Customers set a position switch by sliding its holder round a drum 17 mm across, then locking it with one M2 screw. This part sits on the drum over a groove 2.4 mm wide, where the screw, 8 mm long, meets a nut lying between 4.5 and 7.2 mm from the axis; along the drum, with the groove's middle as zero, it may reach from -12.3 mm, where a plate begins, to +4.2 mm, and no further than 17 mm from the axis. At its plate end it carries a plastic switch clip by a tab 4.75 mm long and 1.6 mm thick with an M1.6 x 4 screw. We need 6,000 a year.

It needs an M1.6 thread, which holds better in metal than in plastic, so it is aluminium, sawn from flat bar, milled and anodised. It is 8 mm wide and 16 mm long, from -11.8 to +4.2 mm, and its underside is a saddle of 8.5 mm radius that grips the drum without rocking.

The M2 head seats 12.6 mm from the axis, in a 4.3 mm counterbore. From there the 8 mm screw ends 4.6 mm from the axis, 0.1 mm short of the nut's inner face. The crown at 15.5 mm radius covers the head and stays inside the 17 mm limit.

At the plate end, a step 5 mm long cuts the block down to a tongue 11.3 mm from the axis. The tab lies on it with 0.25 mm to spare and can't turn against the step. The tongue is 2.8 mm thick over the drum, and the M1.6 screw uses 2.4 of that. The corners at the free end are rounded by 1 mm for fingers.

The model, in CadQuery:

```python
"""Fixing block."""

import cadquery as cq

CLEAR = {1.6: 1.8, 2: 2.2, 2.5: 2.7, 3: 3.2, 4: 4.3}    # ISO 273, fine; medium for M1.6
DRUM_D = 17
FIX_W, FIX_R, FIX_FRONT, FIX_STEP, FIX_REAR, TONGUE_X = 8, 15.5, -11.8, -6.8, 4.2, 11.3
CLAMP_M = 2
CLAMP_SEAT_X = 12.6
CLAMP_WELL_D = 4.3
TAB_M = 1.6
TAB_Z = -9.2
FIX_CORNER_R = 1
OUTWARD = (False, True, False)


ring = (
    cq.Workplane("XY", origin=(0, 0, FIX_FRONT))
    .circle(FIX_R)
    .circle(DRUM_D / 2)
    .extrude(FIX_REAR - FIX_FRONT)
)

# the step leaves a tongue for the switch block
step = cq.Workplane("XY", origin=(TONGUE_X, 0, FIX_FRONT)).box(
    FIX_R, FIX_W, FIX_STEP - FIX_FRONT, centered=OUTWARD
)

block = (
    cq.Workplane("XY", origin=(0, 0, FIX_FRONT))
    .box(2 * FIX_R, FIX_W, FIX_REAR - FIX_FRONT, centered=OUTWARD)
    .edges("|X and >Z").fillet(FIX_CORNER_R)            # rounded corners at the free end
    .intersect(ring)
    .cut(step)
    .copyWorkplane(cq.Workplane("YZ", origin=(FIX_R, 0, 0)))
    .pushPoints([(0, 0)])
    .cboreHole(CLEAR[CLAMP_M], CLAMP_WELL_D, FIX_R - CLAMP_SEAT_X)
    .copyWorkplane(cq.Workplane("YZ", origin=(TONGUE_X, 0, 0)))
    .pushPoints([(0, TAB_Z)])
    .hole(TAB_M)
)

result = block
```
